- Presses the halves of hair scissors together, between the fixed half and a hand-turned dial.
- Datum: screw axis, with the fixed half's flat face as z = 0.
- An M3 screw passes up the axis.
- The flat face runs from x = -7 to 15 and is about 7 mm wide. It has a blind hole, 2.2 mm across and 1 mm deep, at x = 14.8.
- The dial's flat hub, 8 mm across, would be at z = 0.96 as set if the blades were rigid. They give under the pull, which leaves it at about 1.05 as set and 0.84 when tightest. It has 24 conical notches at 3 mm radius, each 0.75 mm wide with 30 degree flanks.
- Wanted: about 16 N as set, rising to no more than 30 N. The spring must stay still as the dial turns, and must hold the dial in its notches.
- Oil, water, disinfectant; 5,000 pieces a year.

About 1 mm of height rules out a coil, so I use an arched leaf of 0.4 mm 301 spring strip, stamped and bent.

It stands on two ends, 6.5 mm ahead of the screw and 14.1 mm behind. At 16 N the moment at the screw is 16 × 6.5 × 14.1 / 20.6 = 71 N mm. With 5.7 mm of strip left beside the 3.2 mm hole, that is about 470 MPa, and at 28 N about 820 MPa. Hard-rolled 301 stands that.

Two round pips, 0.3 mm high and 3 mm either side of the axis, carry the dial alone. They keep the pull on the screw's line and enter the notches by 0.09 mm, which makes the clicks. A 1.2 mm nose bent down into the blind hole stops the leaf from turning along.

The leaf is made with 4.5 degrees more bend at the crest and 2.5 degrees more at the foot than it has when fitted. Flattening this gives the pull. The rate is an estimate, to be measured on first samples.

CAD program (FreeCAD, mm):

```python
"""Leaf spring. A low arch that stands on its foot and on the shoulders of its nose; the underside of its level top is z = 0.
The top is drawn flat; fitted, it sags less than 0.1 between its two bends"""

import math
import FreeCAD as App
import Part
from FreeCAD import Vector

LEAF_OUTLINE = [(-6.8, 1.6), (-5.2, 3.5), (-1, 4.4), (4, 4.4), (9, 3.9), (13, 2.6), (15, 1)]
LEAF_T, LEAF_R, LEAF_HOLE = 0.4, 2, 3.2
FOOT_BEND, FOOT_ANGLE, FOOT_LEG = -3, 6, 3.3  # at the dial's tightest the leaf is still about 0.2 clear of the flat face; pressed right down, at about 40 N, it would yield
CREST, CREST_ANGLE = 3, 0.5  # it lies level under the dial, and falls from here toward its nose
NOSE_BEND, NOSE_ANGLE = 13, 20
NOSE_W, NOSE_L = 1.2, 1.3
CLICK_R, PIP_R, PIP_H = 3, 0.8, 0.3  # a round pip on each side of the screw; they alone carry the dial, 0.1 clear of both bends


def bend(x, angle):
    """The frame on the leaf's underside just past a bend that starts at x"""
    turn = App.Placement(Vector(x, 0, -LEAF_R), App.Rotation(Vector(0, 1, 0), angle))
    return turn * App.Placement(Vector(0, 0, LEAF_R), App.Rotation())


def at(frame, x, z):
    """A point of a frame, as seen in the side view"""
    return frame.multVec(Vector(x, 0, z))


FOOT_ROOT = bend(FOOT_BEND, -FOOT_ANGLE)
TOE = at(FOOT_ROOT, -FOOT_LEG, 0)  # the edge that the foot stands on
BACK_L = NOSE_BEND - CREST
BACK_ROOT = bend(CREST, CREST_ANGLE)
NOSE_ROOT = BACK_ROOT * bend(BACK_L, NOSE_ANGLE)
NOSE_LEG = (at(NOSE_ROOT, 0, 0).z - TOE.z) / math.sin(math.radians(CREST_ANGLE + NOSE_ANGLE))
PIPS = [(0, side * CLICK_R) for side in (1, -1)]


def side_edges(z):
    """The leaf's side view at height z above its underside, from foot to nose"""
    toe = at(FOOT_ROOT, -FOOT_LEG, z)
    foot = at(FOOT_ROOT, 0, z)
    foot_mid = at(bend(FOOT_BEND, -FOOT_ANGLE / 2), 0, z)
    top_start = Vector(FOOT_BEND, 0, z)
    top_end = Vector(CREST, 0, z)
    crest_mid = at(bend(CREST, CREST_ANGLE / 2), 0, z)
    back_start = at(BACK_ROOT, 0, z)
    back_end = at(BACK_ROOT, BACK_L, z)
    nose_mid = at(BACK_ROOT * bend(BACK_L, NOSE_ANGLE / 2), 0, z)
    nose_start = at(NOSE_ROOT, 0, z)
    nose_tip = at(NOSE_ROOT, NOSE_LEG, z)
    return [
        Part.LineSegment(toe, foot).toShape(),
        Part.Arc(foot, foot_mid, top_start).toShape(),
        Part.LineSegment(top_start, top_end).toShape(),
        Part.Arc(top_end, crest_mid, back_start).toShape(),
        Part.LineSegment(back_start, back_end).toShape(),
        Part.Arc(back_end, nose_mid, nose_start).toShape(),
        Part.LineSegment(nose_start, nose_tip).toShape(),
    ]


points = [Vector(x, y, -2) for x, y in LEAF_OUTLINE]
curve = Part.BSplineCurve()
curve.interpolate(points)
middle = Part.makePolygon(
    [points[-1], Vector(points[-1].x, 0, -2), Vector(points[0].x, 0, -2), points[0]]
)
half = Part.Face(Part.Wire([curve.toShape()] + middle.Edges)).extrude(Vector(0, 0, 3))
outline = half.fuse(half.mirror(Vector(0, 0, 0), Vector(0, 1, 0))).removeSplitter()

# underside, from foot to nose
edges = side_edges(0)
edges.append(Part.makeLine(at(NOSE_ROOT, NOSE_LEG, 0), at(NOSE_ROOT, NOSE_LEG, LEAF_T)))
# upper side, back to the foot
edges.extend(reversed(side_edges(LEAF_T)))
edges.append(Part.makeLine(at(FOOT_ROOT, -FOOT_LEG, LEAF_T), TOE))
profile = Part.Face(Part.Wire(edges))
profile = profile.translated(Vector(0, -5, 0)).extrude(Vector(0, 10, 0))

nose = Part.makeBox(NOSE_L, NOSE_W, LEAF_T, Vector(0, -NOSE_W / 2, 0))
nose.Placement = NOSE_ROOT * App.Placement(Vector(NOSE_LEG, 0, 0), App.Rotation()) * nose.Placement

hole = Part.makeCylinder(LEAF_HOLE / 2, 3, Vector(0, 0, -2))
pips = [
    Part.makeSphere(
        PIP_R,
        Vector(x, y, PIP_H - PIP_R),
        Vector(0, 0, 1),
        math.degrees(math.asin(1 - PIP_H / PIP_R)),
        90,
        360,
    )
    for x, y in PIPS
]

leaf = outline.common(profile).fuse(nose).cut(hole)
for pip in pips:
    leaf = leaf.fuse(pip.translated(Vector(0, 0, LEAF_T))).cut(pip)

result = leaf.removeSplitter()
Part.show(result)
```
